At the rear of a rubber track, an idler wheel is carried on the end of a sliding square tube, 60 × 60 mm, and this piece joins the two. Taking the tube's axis as the datum, the wheel's axle lies crosswise 5 mm above it. The wheel is 130 mm in diameter and 104 mm wide; its bearings and spacers make a stack 111.6 mm long on a 19.95 mm axle with an M16 nut at each end. Full drive torque loads the axle with 4.7 kN toward the tube and 2.2 kN downward. There is room for 150 mm of width and 80 mm of height inside the track, among mud and stones. We need 600 a year.

The wheel wants support on both sides, so I bend one S235 flat to a U and weld its back to the tube. One bent piece has no weld at the corners, where the load turns.

The back is the weak place. Each leg pushes with 2,350 N, 30 mm outside the tube's face, which is 71 N m on a section 68 mm high. At 8 mm thick that gives 98 MPa, and with the downward load's twist about 140; 6 mm would reach 249, over the yield. The 68 mm also leaves a 4 mm ledge above and below the tube for the weld.

The legs stand 112 mm apart inside, 0.4 mm more than the stack, and the nuts draw them in. The axle sits 80 mm from the back's outer face, which keeps the wheel 7 mm clear of the back. The legs taper to 52 mm with round ends, and their 20.5 mm holes lie 5 mm above the middle.

The model, in build123d:

```python
"""Idler fork. A flat bar bent to a U; its back lies on z = 0. The tube's axis is the z axis, and y points up."""

from build123d import *

GUIDE_TUBE = (70, 70, 4, 8)  # guide and slider are precision tube, EN 10305-5, the guide with its weld bead scarfed: 2 of play, and 0.3 at the worst, coated
SLIDER_TUBE = (60, 60, 3, 6)
AXLE_HOLE = 20.5
IDLER_Z = 245
BEAM_TOP = 205
FORK_W, FORK_T, FORK_BEND, FORK_H, FORK_REACH = 128, 8, 10, 52, 80
GUIDE_Z = BEAM_TOP + GUIDE_TUBE[1] / 2


def bent(points, thickness, radius):
    """The section of a sheet that is bent along a middle line, with that inner radius."""
    with BuildSketch(mode=Mode.PRIVATE) as section:
        with BuildLine():
            FilletPolyline(*points, radius=radius + thickness / 2)
        trace(line_width=thickness)
    return section.sketch


side = (FORK_W - FORK_T) / 2
with BuildPart() as fork:
    with BuildSketch(Plane.XZ):
        add(bent([(-side, FORK_REACH + FORK_H), (-side, FORK_T / 2), (side, FORK_T / 2), (side, FORK_REACH + FORK_H)], FORK_T, FORK_BEND))
    extrude(amount=SLIDER_TUBE[1], both=True)
    with BuildSketch(Plane.YZ):
        back = SLIDER_TUBE[1] / 2 + 4
        Polygon((-back, 0), (back, 0), (back, 4 * FORK_T), (FORK_H / 2, FORK_REACH), (-FORK_H / 2, FORK_REACH), (-back, 4 * FORK_T), align=None)
        with Locations((0, FORK_REACH)):
            Circle(FORK_H / 2)
        with Locations((IDLER_Z - GUIDE_Z, FORK_REACH)):
            Circle(AXLE_HOLE / 2, mode=Mode.SUBTRACT)
    extrude(amount=FORK_W, both=True, mode=Mode.INTERSECT)

result = fork.part
```
